Closes the underside of a drone's hollow rotor arm. Datum in mm: rotor axis at the origin, x outward, underside z 0.

- Arm: 11.4 wide, with an 18 mm round pod bored 16. A bulge 16.8 across, centred at x 2.8, extends the pod outward. Its open rim is at z 1 and rises 4.4 between about x −47 and −54, toward a 4.2 mm hinge pivot at (−74.5, 6).
- Hinge: the cover turns on a fixed seat, about 7 across at z 4.4, under about 20 N. As the arm is set down from above, the cover must pass a detent's nose 4.7 from the pivot's axis.
- Arm's bosses for 1.4 mm screws: (−11.3, ±6.3), (9.6, 0), (−32.5, 0), (−61.3, 0.6).
- Rotor shaft's lower bush: 3 across, 2 long, flange seat at z 3; it must line up with one in the pod's roof.
- Motor: 8 across, axis z 5.5, x −10.2 to −26.2; it sheds about 2 W. Four slots in the arm's roof, over and behind it, let in the rotor's wash.
- Leg: hangs at x 2, long axis turned 65°, with an oval socket 9 x 5.4. It may take 1.4 N in landing.
- Clip-on guard: grips two hooks at (−3.2, ±4.8), reaching z −2.8.
- 200,000 a year.

This is a 1 mm ABS plate that follows the arm's outline 0.15 mm inside its edge and ramps up with it toward the hinge. It is flush at the two screws beside the pod, and 0.9 mm inside round the hinge, where it passes the detent's nose by 0.1 mm. It is moulded without slides.

Bush alignment matters most. A round step 15.8 mm across and 1 mm high enters the pod's bore and centres the cover there, so the screws don't have to. The bush is pressed into a 5.4 mm post, bored 2.96 mm, on that step. The doubled floor also stiffens the leg's root.

Two ribs, hollowed to the motor's radius, support it from below. Four slots, 4.2 x 1.3 mm, lie between them, so air leaves directly under the hot can.

The leg fits over a hollow oval spigot, 8.8 x 5.2 mm and 2 mm long, which sets its angle. Openings beside the two hooks let the tool form their undercuts in the line of draw. The two screws along the arm sit in wells 1.4 mm deep.

The part in CadQuery (millimetres):

```python
"""Front left cover."""

import math
import cadquery as cq

WALL = 1.0
RIB = 1.2
DRAFT = 1.0
PLAY, LEAD_IN = 0.2, 0.3
SIDES = (1, -1)
SMALL = 1.4  # tapping screws
CLEAR = {SMALL: 1.6}
WELL = {SMALL: 3.1}
ARM_HALF, ARM_H, ROOT_Z = 5.7, 11, 4.4
HINGE_X, HINGE_Y, KNUCKLE_R = -74.5, 6, 5.5
NECK_IN = [(-72.3, 10.7), (-62.5, ARM_HALF)]  # the edge that folds against the fuselage
NECK_OUT = [(-78, 2.2), (-66, -ARM_HALF)]
NECK_X = (-70.2, -48, -40)
RAMP_X, RAMP_SKEW, ELBOW_R = (-54.3, -47), 0.55, 6
POD_R = 9
BULGE_X = 2.8
BULGE_R = 8.4
RIM_SCREWS = [(-11.3, 6.3), (-11.3, -6.3), (9.6, 0)]
WELL_SCREWS = [(-32.5, 0, 0), (-61.3, 0.6, ROOT_Z)]
WELL_DEPTH = 1.4
VENT_X, VENT_Y, VENT_L, VENT_W = (-14.7, -21.4), 1.9, 4.2, 1.3
HOOK_X, HOOK_Y, HOOK_W, HOOK_DROP = -3.2, 4.8, 2.4, 2.8  # for the optional guards
LEG_X = 2
LEG_TURN = 65
LEG_ROOT = (5.5, 3.7)
PIVOT_D = 4.2
DETENT_DEPTH = 0.6
DETENT_PRELOAD = 0.2
MOTOR_D = 8
MOTOR_L = 16
MOTOR_X = -10.2
MOTOR_Z = 5.5
SADDLE_X = (-12.6, -24.4)
BUSH_D = 3
LOW_BUSH_Z = 3


def inset(points, by):
    """The outline with every edge moved inward."""
    sense = math.copysign(1, sum(a[0] * b[1] - a[1] * b[0] for a, b in zip(points, [*points[1:], points[0]])))
    moved = []
    for a, b, c in zip([points[-1], *points], points, [*points[1:], points[0]]):
        m, n = (cq.Vector(p[1] - q[1], q[0] - p[0]).normalized() * sense for p, q in ((a, b), (b, c)))
        corner = cq.Vector(*b) + (m + n) * (by / (1 + m.dot(n)))
        moved.append((corner.x, corner.y))
    return moved


def cylinder(at, d, z0, z1, draft=0):
    """A round boss or hole of diameter d at z0, narrowing toward z1."""
    return cq.Workplane("XY", origin=(*at, z0)).circle(d / 2).extrude(z1 - z0, taper=draft)


# the plan of the arm
hinge = (HINGE_X, HINGE_Y)
beam_plan = [*NECK_OUT, (-10, -ARM_HALF), (-4.6, -7.4), (-4.6, 7.4), (-10, ARM_HALF), *NECK_IN[::-1]]
outline = inset(beam_plan, 0.15)
cover = (
    cq.Workplane("XY")
    .polyline(outline)
    .close()
    .extrude(8)
    .edges("|Z")
    .edges(cq.selectors.NearestToPointSelector((*outline[1], 4)))
    .fillet(ELBOW_R - 0.15)
)
for at, r in (
    (hinge, KNUCKLE_R - DETENT_DEPTH - DETENT_PRELOAD - 0.1),
    ((0, 0), POD_R - 0.15),
    ((BULGE_X, 0), BULGE_R - 0.15),
    (RIM_SCREWS[0], 1.8),
    (RIM_SCREWS[1], 1.8),
):
    cover = cover.union(cylinder(at, 2 * r, 0, 8))

# one wall along the arm's underside: the root is thinner, and a skewed ramp leads up to it
high, low = RAMP_X
shift = WALL * 0.28
profile = [
    (-140, ROOT_Z),
    (high, ROOT_Z),
    (low, 0),
    (80, 0),
    (80, WALL),
    (low + shift, WALL),
    (high + shift, ROOT_Z + WALL),
    (-140, ROOT_Z + WALL),
]
section = cq.Wire.makePolygon([cq.Vector(x - RAMP_SKEW * 40, -40, z) for x, z in profile], close=True)
layer = cq.Solid.extrudeLinear(section, [], cq.Vector(RAMP_SKEW * 80, 80, 0))
cover = cover.intersect(cq.Workplane(obj=layer))

# motor saddles
motor = cq.Workplane("YZ", origin=(MOTOR_X, 0, MOTOR_Z)).circle((MOTOR_D + 0.04) / 2).extrude(-MOTOR_L)
saddles = (
    cq.Workplane("XY", origin=(0, 0, WALL))
    .pushPoints([(x, 0) for x in SADDLE_X])
    .rect(RIB, 7.2)
    .extrude(2.4 - WALL)
    .cut(motor)
)
cover = cover.union(saddles)

spigot = POD_R - WALL - 0.1  # centres the lower bush under the upper one and stiffens the leg's root
bush = (
    cq.Workplane("XY", origin=(0, 0, WALL))
    .circle(spigot)
    .extrude(WALL)
    .faces(">Z")
    .edges()
    .chamfer(LEAD_IN)
    .union(cylinder((0, 0), BUSH_D + 2.4, WALL, LOW_BUSH_Z, DRAFT))
    .faces(">Z")
    .workplane()
    .cskHole(BUSH_D - 0.04, BUSH_D - 0.04 + 2 * LEAD_IN, 90, depth=LOW_BUSH_Z - WALL)
)
cover = cover.union(bush)

# locating lips
lips = (
    cq.Workplane("XY", origin=(0, 0, WALL))
    .pushPoints([(NECK_X[-1] + 4, s * (ARM_HALF - WALL - 0.8)) for s in SIDES])
    .rect(7, RIB)
    .extrude(1.2)
)
cover = cover.union(lips)

vents = (
    cq.Workplane("XY", origin=(0, 0, -1))
    .pushPoints([(x - 0.6 * (x > -20), s * VENT_Y) for s in SIDES for x in VENT_X])
    .rect(VENT_L, VENT_W)
    .extrude(WALL + 1.01)
    .edges("|Z")
    .fillet(0.55)
)
cover = cover.cut(vents)

# hooks, each beside a slot through the wall
near = HOOK_Y - HOOK_W / 2 - 0.1
slot = cq.Workplane("XY", origin=(HOOK_X - 2.4, near, 0)).box(2.4, HOOK_W + 0.2, WALL, centered=False)
relief = cq.Workplane("XY", origin=(-POD_R, near, WALL)).box(HOOK_X + POD_R, POD_R - near, WALL, centered=False)
hook = (
    cq.Workplane("XZ", origin=(HOOK_X, HOOK_Y, 0))
    .polyline([
        (0, 0),
        (RIB, 0),
        (RIB, 0.5 - HOOK_DROP),
        (RIB - 0.5, -HOOK_DROP),
        (-1.3, -HOOK_DROP),
        (-1.3, RIB - HOOK_DROP),
        (0, RIB - HOOK_DROP),
    ])
    .close()
    .extrude(HOOK_W / 2, both=True)
)
for tool in (slot, relief):
    cover = cover.cut(tool).cut(tool.mirror("XZ"))
cover = cover.union(hook).union(hook.mirror("XZ"))

# screws and hinge pivot
for x, y, z in WELL_SCREWS:
    cover = (
        cover.union(cylinder((x, y), WELL[SMALL] + 1.9, z + WALL, z + WELL_DEPTH + WALL, DRAFT))
        .cut(cylinder((x, y), WELL[SMALL], z - 1, z + WELL_DEPTH))
        .cut(cylinder((x, y), CLEAR[SMALL], z, z + 4))
    )
for at in RIM_SCREWS:
    cover = cover.cut(cylinder(at, CLEAR[SMALL], 0, WALL))
cover = cover.cut(cylinder(hinge, PIVOT_D + 3 * PLAY, 0, ARM_H))

# the leg's spigot
outer, inner = ([half - by for half in LEG_ROOT] for by in (WALL + 0.1, WALL + 0.1 + RIB))
leg_spigot = (
    cq.Workplane("XY", origin=(LEG_X, 0, 0))
    .ellipse(*outer, rotation_angle=LEG_TURN)
    .extrude(-2)
    .cut(cq.Workplane("XY", origin=(LEG_X, 0, 0)).ellipse(*inner, rotation_angle=LEG_TURN).extrude(-2))
)
cover = cover.union(leg_spigot)

result = cover
```
